Datum: vehicle's turning centre; x forward, y left, heights above the floor.

- The equipment deck of a mobile robot. Oily, wiped daily. A hand's push of 200 N is borne by ribs welded underneath at x 66 and 256.
- Rests at 618 mm on four spacers with M8 screws: x -215 and 240, y ±282.
- M5 threads needed for: computer, x -193 and -3, y -204 and 64; part nest (108, -202), (152, -202); side camera (-218, -252), (-218, -228); cable drum, three on an 84 mm circle about (225, -50), the first toward +x.
- 50 mm cable openings at (225, -50) and (-100, 165).
- Tower: back face at x 535; side plates at y ±312, with M5 screws at x 430, height 597.
- Room: pedestal at x -265, hood top at 580 mm.
- 20 a year.

Daily wiping of oil would wear paint through, so the tray is bare stainless 304. It is 2 mm sheet, laser cut with all its holes and then folded.

The top measures 778 x 624 mm. It meets the tower at x = 535 mm and its side plates at ±312 mm, and ends 22 mm before the pedestal. All four edges turn down to 584 mm. These 36 mm flanges stiffen the rim and stay 4 mm above the hood. Each stops 8 mm short of the corner, so the folds do not run into each other.

Two millimetres hold only two and a half turns of an M5 thread. I therefore cut thirteen 6.4 mm holes for clinch nuts, two of them in the side flanges for the tower. The nuts must be the hardened kind made for stainless sheet: ordinary ones are too soft to bite into 304, and would turn or push out. The spacers' screws get 9 mm holes.

There are also a 230 x 58 mm slot and two 24 mm holes in the right half, and a 70 x 16 mm slot in the right flange.

The part in build123d (millimetres):

```python
"""Tray."""

from math import acos, cos, radians, sin, tan
from types import SimpleNamespace
from build123d import *

CLEAR = {2.5: 2.9, 3: 3.4, 4: 4.5, 5: 5.5, 6: 6.6, 8: 9, 10: 11, 12: 13.5}
CLINCH_HOLE = 6.4
DECK_CABLE_HOLE = (-100, 165)
CABLE_HOLE_D = 50
TRAY = SimpleNamespace(rear=-243, front=535, half=312, top=620, low=584, t=2, ribs=(66, 256), slot=(-180, 50, -280, -222, 28), spacers=[(x, y) for x in (-215, 240) for y in (-282, 282)])
CHEEK_SCREW = (430, 597)
COMPUTER = (-98, -70)
NEST = (130, -202)
DRUM = (225, -50)
SIDE_CAMERA = (-240, -240)


def polygon(points):
    """A flat face through the corners; a third number rounds that corner, or chamfers it if negative."""
    corners, edges = [], []
    for a, b, c in zip(points[-1:] + points[:-1], points, points[1:] + points[:1]):
        p, r = Vector(*b[:2]), b[2] if len(b) > 2 else 0
        u, v = (Vector(*a[:2]) - p).normalized(), (Vector(*c[:2]) - p).normalized()
        half = acos(max(-1, u.dot(v))) / 2
        back = r / tan(half) if r > 0 else -r
        corners.append((p + u * back, p + (u + v).normalized() * (r / sin(half) - r) if r > 0 else None, p + v * back))
    for (start, crown, end), following in zip(corners, corners[1:] + corners[:1]):
        if (end - start).length > 1e-6:
            edges.append(Edge.make_line(start, end) if crown is None else Edge.make_three_point_arc(start, crown, end))
        if (following[0] - end).length > 1e-6:
            edges.append(Edge.make_line(end, following[0]))
    face = Face(Wire(edges))
    return face if face.normal_at().Z > 0 else -face


def rectangle(u0, u1, v0, v1, r=0):
    return polygon([(u0, v0, r), (u1, v0, r), (u1, v1, r), (u0, v1, r)])


def disc(d, at=(0, 0)):
    return Face(Wire.make_circle(d / 2, Plane((*at, 0))))


def strip(points, t):
    """The section of a sheet that lies to the left of the line through the points, bent with an inside radius of 1.5 t."""
    ways = [(Vector(*b) - Vector(*a)).normalized() for a, b in zip(points, points[1:])]
    near, far = [], []
    for p, u, v in zip(points, ways[:1] + ways, ways + ways[-1:]):
        turn = u.cross(v).Z
        q = Vector(*p) + Vector(-u.Y - v.Y, u.X + v.X) * (t / (1 + u.dot(v)))
        radii = (0, 0) if abs(turn) < 1e-6 else (2.5 * t, 1.5 * t) if turn > 0 else (1.5 * t, 2.5 * t)
        near.append((*p, radii[0]))
        far.append((q.X, q.Y, radii[1]))
    return polygon(near + far[::-1])


def pad(faces, start, end, plane=Plane.XY, mode=Mode.ADD):
    """Extrudes flat faces, laid on the plane, between two heights over it."""
    faces = faces if isinstance(faces, list) else [faces]
    extrude([plane.offset(start) * f for f in faces], amount=end - start, dir=plane.z_dir, mode=mode)


def pocket(faces, start, end, plane=Plane.XY):
    pad(faces, start, end, plane, Mode.SUBTRACT)


def circle_of(d, count, start=0):
    return [polar(d / 2, start + 360 * k / count) for k in range(count)]


def polar(r, angle):
    return r * cos(radians(angle)), r * sin(radians(angle))


def corners(length, width, at=(0, 0)):
    return [(at[0] + i * length / 2, at[1] + j * width / 2) for i, j in ((-1, -1), (1, -1), (1, 1), (-1, 1))]


def near(y):
    """A face that looks to -y, with axes x and z."""
    return Plane((0, y, 0), (1, 0, 0), (0, -1, 0))


def ahead(x):
    """A face that looks to +x, with axes y and z."""
    return Plane((x, 0, 0), (0, 1, 0), (1, 0, 0))


COMPUTER_SIZE = (232, 250, 108)
COMPUTER_SCREWS, NEST_SCREWS, DRUM_SCREWS, SIDE_CAMERA_SCREWS = corners(190, COMPUTER_SIZE[1] + 18, COMPUTER), [(-22, 0), (22, 0)], circle_of(84, 3), [(22, -12), (22, 12)]


def moved(points, by):
    return [(x + by[0], y + by[1]) for x, y in points]


TRAY_NUTS = COMPUTER_SCREWS + moved(NEST_SCREWS, NEST) + moved(DRUM_SCREWS, DRUM) + moved(SIDE_CAMERA_SCREWS, SIDE_CAMERA)

t, relief = TRAY, 4 * TRAY.t
with BuildPart() as p:
    pad(strip([(t.half, t.low), (t.half, t.top), (-t.half, t.top), (-t.half, t.low)], t.t), t.rear + relief, t.front - relief, ahead(0))
    pad(strip([(t.front, t.low), (t.front, t.top), (t.rear, t.top), (t.rear, t.low)], t.t), relief - t.half, t.half - relief, near(0))
    pocket([rectangle(*t.slot), disc(24, (98, -276)), disc(24, (293, -268)), disc(CABLE_HOLE_D, DECK_CABLE_HOLE), disc(CABLE_HOLE_D, DRUM),
            *(disc(CLEAR[8], q) for q in t.spacers)], t.top - t.t, t.top)
    pocket([rectangle(-222, -152, 590, 606, 7.5)], t.half - t.t, t.half, near(0))
    pocket([disc(CLINCH_HOLE, q) for q in TRAY_NUTS], t.top - t.t, t.top)
    pocket(disc(CLINCH_HOLE, CHEEK_SCREW), -t.half, t.half, near(0))

result = p.part
```
